Front wall of a drone's battery bay, and a frame for the body's skin. Its front face is at x 246; y is measured from the mid-plane, z from the ground, in mm.

- Skin, inside: half width 105 at x 200 and 123 at x 300; floor at z 137 and 133. A seam strip 30 wide and 1 thick runs along the keel.
- Hatch sill above: underside at z 286.6.
- Longerons behind: end tabs 4 x 30, centred at y ±96, z 215.
- Shelf ahead: tabs 30 wide, 4 thick, at y ±45, underside at z 188.
- Four packs from x 250, y ±90, z 178 to 318, 10.4 kg in all. Stood on its nose, the aircraft puts 102 N on this wall.
- A circuit board 132 wide must pass through, at z 225 and above.
- Motor leads pass at y ±100 to ±112, z 249 to 267.
- The packs' eight leads, 7 thick, pass forward within y ±62, z 224 to 299.
- Pressure sensor on the front: two M3 screws 22 apart at z 163, with a lead beside it.
- 120 a year.

This is a flat plate with many slots, so I laser-cut it from 4 mm birch plywood; a change costs only a new file. Its outline sits 0.15 mm inside the skin for glue, with a notch at the keel for the seam strip. That gap holds at the front face; the body widens aft and the cut is square, so at the sides the glue must fill about 0.9 mm at the rear face.

The top is cut off level with the sill. A 144 mm wide opening then runs down to z = 205, which lets the board through with 6 mm to spare on each side. What remains is a deep U. The lower packs bear on its foot over 27 mm of height, and all four reach the uprights beyond y = 72.

The leads' notches are open toward the skin and start at y = 99, outside the longerons, which leaves 27 mm of upright beside them. Slots for longerons and shelf have 0.2 mm of play. The sensor gets two 3.4 mm holes, and its lead an 8 mm one.

The model, in FreeCAD:

```python
"""Nose bulkhead, drawn lying flat: x here is the brief's y, y is its z, and the front face (its x 246) lies on z = 0."""

import math
import FreeCAD as App
import Part
from FreeCAD import Vector

BOND = 0.15
STRIP_W = 30
STRIP_T = 1
STRIP_GLUE = 0.2
STRIP_UNDER = STRIP_GLUE + STRIP_T + BOND  # what lies under a strip, from the skin
PLY = 4
SLOT_PLAY = 0.2  # round tabs in their slots
NOSE_Z = 204
PITOT_D = 10
COLLAR_R = PITOT_D / 2 + BOND
HULL_ROWS = [
    *((x, COLLAR_R, NOSE_Z - COLLAR_R, NOSE_Z + COLLAR_R, 2, 2) for x in (0, 6)), (10, 9, 195, 213, 2, 2), (15, 19, 186, 226, 2, 2), (28, 35, 173, 248, 2, 2), (65, 60, 157, 286, 2.1, 2.2),
    (125, 85, 144, 323, 2.1, 2.3), (200, 105, 137, 351, 2.2, 2.4), (300, 123, 133, 374, 2.2, 2.4), (420, 134, 131, 387, 2.2, 2.4),
    (560, 138, 131, 393, 2.2, 2.4), (720, 138, 132, 394, 2.2, 2.4), (890, 131, 142, 392, 2.2, 2.4), (1060, 115, 164, 387, 2.2, 2.3),
    (1220, 96, 195, 380, 2.2, 2.2), (1440, 67, 245, 368, 2.1, 2.1), (1600, 47, 267, 355, 2, 2), (1690, 37, 273, 347, 2, 2),
    (1735, 34, 275, 343, 2, 2), (1790, 34, 275, 343, 2, 2)]
HATCH_X, HATCH_Z, HATCH_SLOPE = 505, 336, 9.5  # rear end of the hatch's sill, and its fall toward the nose
NOSE_FRAME_X = 246
LONGERON_Y = 94
TAB = 30
NOSE_TAB_Z = 215
DUCT_Y = 106
NOSE_DUCT_Z = 258
DUCT_SIZE = (14, 22)
GASKET_GAP = 2
SENSOR_Z = 163
SENSOR_PITCH = 22
SENSOR_LEAD_Y = 34
NOSE_SHELF_Z = 188
NOSE_SHELF_TAB_Y = 45
POWER_SIZE = (124, 132)
FAR = 4000


def sin(degrees):
    return math.sin(math.radians(degrees))


def cos(degrees):
    return math.cos(math.radians(degrees))


def spline(points):
    """A closed curve through points at even parameters."""
    curve = Part.BSplineCurve()
    curve.interpolate(Points=points, PeriodicFlag=True, Parameters=[float(k) for k in range(len(points) + 1)])
    return curve.toShape()


class Hull:
    """A smooth body along x through rows (x, half width, bottom, top, fullness above, fullness below), widest at mid."""
    ROUND = 32  # points round a section

    def __init__(self, rows):
        self.rows = rows
        steps = [math.hypot(b[0] - a[0], b[1] - a[1]) for a, b in zip(rows, rows[1:])]
        self.run = [0]
        for step in steps:
            self.run.append(self.run[-1] + step)
        rates = [[(v - u) / h for u, v in zip(a, b)] for a, b, h in zip(rows, rows[1:], steps)]
        inner = [[math.copysign(min(abs((p * k + q * h) / (h + k)), 3 * abs(p), 3 * abs(q)), p) if p * q > 0 else 0 for p, q in zip(a, b)]
                 for a, b, h, k in zip(rates, rates[1:], steps, steps[1:])]
        self.slopes = [rates[0], *inner, rates[-1]]

    def row(self, s):
        k = min(max(sum(r <= s for r in self.run) - 1, 0), len(self.rows) - 2)
        h = self.run[k + 1] - self.run[k]
        t = (s - self.run[k]) / h
        return [(1 + 2 * t) * (1 - t) ** 2 * a + t * (1 - t) ** 2 * h * p + t * t * (3 - 2 * t) * b + t * t * (t - 1) * h * q
                for a, b, p, q in zip(self.rows[k], self.rows[k + 1], self.slopes[k], self.slopes[k + 1])]

    def station(self, x):
        """How far along the outline x lies."""
        low, high = 0, self.run[-1]
        while high - low > 1e-6:
            low, high = ((low + high) / 2, high) if self.row((low + high) / 2)[0] < x else (low, (low + high) / 2)
        return low

    def point(self, s, angle):
        x, half, z0, z1, above, below = self.row(s)
        mid = (z0 + z1) / 2
        n, high = (above, z1 - mid) if sin(angle) > 0 else (below, mid - z0)
        r = (abs(cos(angle)) ** n + abs(sin(angle)) ** n) ** (-1 / n)
        return Vector(x, half * r * cos(angle), mid + high * r * sin(angle))

    def normal(self, s, angle):
        n = (self.point(s, angle + 0.1) - self.point(s, angle - 0.1)).cross(self.point(s + 0.1, angle) - self.point(s - 0.1, angle))
        n.normalize()
        return n

    def ring(self, s, out=0.0):
        angles = [360 * k / self.ROUND for k in range(self.ROUND)]
        return [self.point(s, a) + self.normal(s, a) * out for a in angles]

    def frame(self, x, thick, glue=BOND):
        """The outline, in y and z, of a bulkhead from x to x + thick."""
        rings = [self.ring(self.station(v), -glue) for v in (x, x + thick)]
        mid = rings[0][0].z
        points = [min(pair, key=lambda p: math.hypot(p.y, p.z - mid)) for pair in zip(*rings)]
        return Part.Face(Part.Wire(spline([Vector(p.y, p.z, 0) for p in points])))


HULL = Hull(HULL_ROWS)


def holes(places, d):
    """Cutters for round holes."""
    return [Part.makeCylinder(d / 2, PLY, Vector(x, y, 0)) for x, y in places]


def windows(places, w, h, r=0):
    """Cutters for windows, or for slots for tabs."""
    if not r:
        w, h = w + SLOT_PLAY, h + SLOT_PLAY
    cutters = []
    for x, y in places:
        box = Part.makeBox(w, h, PLY, Vector(x - w / 2, y - h / 2, 0))
        if r:
            box = box.makeFillet(r, [e for e in box.Edges if e.BoundBox.ZLength > PLY / 2])
        cutters.append(box)
    return cutters


def pair(y, z):
    return [(-y, z), (y, z)]


LONGERON_MID = LONGERON_Y + PLY / 2
SILL_UNDER = -GASKET_GAP - PLY


def sill_z(x, level):
    """The height at x of the plane that lies level above the hatch's edge."""
    return HATCH_Z + (x - HATCH_X) * sin(HATCH_SLOPE) / cos(HATCH_SLOPE) + level / cos(HATCH_SLOPE)


def bulkhead(x, thick):
    """A frame's blank, with a notch at spine and keel that locates the seam's strip."""
    up = Vector(0, 0, thick)
    strip = windows([(0, 0)], STRIP_W, FAR)[0]
    notches = strip.cut(HULL.frame(x, thick, STRIP_UNDER).extrude(up))
    return HULL.frame(x, thick).extrude(up).cut(notches)


frame = bulkhead(NOSE_FRAME_X, PLY).cut([
    *windows([(0, sill_z(NOSE_FRAME_X, SILL_UNDER) + 100)], 300, 200),
    *windows([(0, 305)], POWER_SIZE[1] + 12, 200, 12),  # the packs' leads pass here, and the power board on its way out
    *windows(pair(DUCT_Y + DUCT_SIZE[0] / 2, NOSE_DUCT_Z), 2 * DUCT_SIZE[0], DUCT_SIZE[1], 3),
    *windows(pair(LONGERON_MID, NOSE_TAB_Z), PLY, TAB),
    *windows(pair(NOSE_SHELF_TAB_Y, NOSE_SHELF_Z + PLY / 2), TAB, PLY),
    *holes(pair(SENSOR_PITCH / 2, SENSOR_Z), 3.4),
    *holes([(SENSOR_LEAD_Y, SENSOR_Z)], 8),
])

result = frame.removeSplitter()
Part.show(result)
```
